Cables to a tug's swivelling drive unit hang in loose loops just above its tyres. A guard must keep them off the rubber and turn with the unit.

Origin: the floor under the swivel axis; x across, y to the rear.
- Drive frame: flat top at z = 132, with M5 threads at y = 51, x = -55, 0 and 55. A pivot joint stands on it as far back as y = 37.
- Tyres: 150 mm across, x = 105 to 145 on both sides, centred on y = 0.
- Motor cables, 8 mm thick, rise at (48, 102) and (-48, 82), through grommets for 40 mm holes. A 5 mm cable rises beside the first.
- Cable clips take M4 screws at (10, 91), (-10, 71) and (10, 121.5).
- Fixed posts hang down to z = 144, within 70 mm of the axis.
- Fixed walls stand 175 mm from the axis; the unit turns ±90°, and its frame rocks 5.2° to each side about a pin along y at z = 152.
- 50 a year.

Low in the middle, high over the tyres: the posts and the wheels ask for a sheet with raised wings. I fold it from 2 mm DC01, laser-cut, with four bends.

The middle lies on the frame at z = 132 to 134, so the fixed posts pass 10 mm above it while the frame is level. At full rock the sheet rises 5 mm under them, and 5 mm are left. Between x = 78 and 100 it slopes up, and the wings' undersides lie at z = 156, 6 mm over the tyres. They reach out to x = 150, past the tyres' outer faces.

The middle begins at y = 42, behind the pivot joint, while the wings run forward to y = -40. At the rear the outer corners are cut off, which keeps every point within 168 mm of the axis and 7 mm from the walls.

Two 40 mm holes let the cables up, and three tapped M4 holes hold their clips near the centre line. So a turn to either side asks about the same length of cable.

The model, in CadQuery:

```python
"""Wheel guard. Turns with the drive frame and covers both tyres; the cables' slack loops lie on it."""

import math
import cadquery as cq

DECK_Z = 295
SKIN_T = 2
CLIP_SCREW = 7
MOTOR_CABLE_D, TAPE_CABLE_D = 8, 5
WHEEL_D = 150
FRAME_TOP = 132
GUARD_Y, GUARD_NOTCH, GUARD_X, GUARD_Z = (-40, 130), 42, (78, 100, 150), WHEEL_D + 6  # GUARD_X: foot and top of its slope, and its edge
GUARD_SCREWS, GUARD_HOLE_X, GUARD_HOLE_D = [(x, 51) for x in (-55, 0, 55)], 38, 40
GUARD_CLIPS = [(10, 102, MOTOR_CABLE_D, -1), (-10, 82, MOTOR_CABLE_D, -1), (10, 112, TAPE_CABLE_D, 1)]  # x, y, the cable's diameter, the screw's side
GUARD_HOLES = [(math.copysign(GUARD_HOLE_X, x), y) for x, y, d, side in GUARD_CLIPS[:2]]
CLEAR = {3: 3.4, 4: 4.5, 5: 5.5, 6: 6.6, 8: 9, 10: 11}  # clearance holes
SIDES = (-1, 1)

(foot, top, edge), low, high = GUARD_X, FRAME_TOP + SKIN_T / 2, GUARD_Z + SKIN_T / 2
wing = top + 4
length = GUARD_Y[1] - GUARD_Y[0]

# half the folded section, with sharp corners; foot, top and edge are on the middle of the sheet
miter = SKIN_T / 2 * math.tan(math.atan2(high - low, top - foot) / 2)
half = [
    (foot - miter, low + SKIN_T / 2),
    (top - miter, high + SKIN_T / 2),
    (edge, high + SKIN_T / 2),
    (edge, high - SKIN_T / 2),
    (top + miter, high - SKIN_T / 2),
    (foot + miter, low - SKIN_T / 2),
]
guard = (
    cq.Workplane("XZ", origin=(0, GUARD_Y[1], 0))
    .polyline(half + [(-x, z) for x, z in half[::-1]])
    .close()
    .extrude(length)
)

# inner, then outer radii of the bends
guard = (
    guard.edges("|Y")
    .filter(lambda e: abs(e.Center().x) < wing and low < e.Center().z < high)
    .fillet(SKIN_T)
)
guard = (
    guard.edges("|Y")
    .filter(lambda e: abs(e.Center().x) < wing and not low < e.Center().z < high)
    .fillet(2 * SKIN_T)
)

guard = guard.cut(
    cq.Workplane("XY", origin=(0, GUARD_Y[0], 0))
    .box(2 * wing, GUARD_NOTCH - GUARD_Y[0], DECK_Z, centered=(True, False, False))
)
for side in SIDES:  # the corners stay inside the swivel's circle
    guard = guard.cut(
        cq.Workplane("XY")
        .polyline([(side * wing, GUARD_Y[1]), (side * edge, GUARD_Y[1]), (side * edge, WHEEL_D / 2)])
        .close()
        .extrude(DECK_Z)
    )

guard = (
    guard.copyWorkplane(cq.Workplane("XY", origin=(0, 0, high)))
    .pushPoints(GUARD_SCREWS)
    .hole(CLEAR[5])
    .pushPoints(GUARD_HOLES)
    .hole(GUARD_HOLE_D)
    .pushPoints([(x, y + side * (d / 2 + CLIP_SCREW)) for x, y, d, side in GUARD_CLIPS])
    .hole(4)
)

result = guard
```
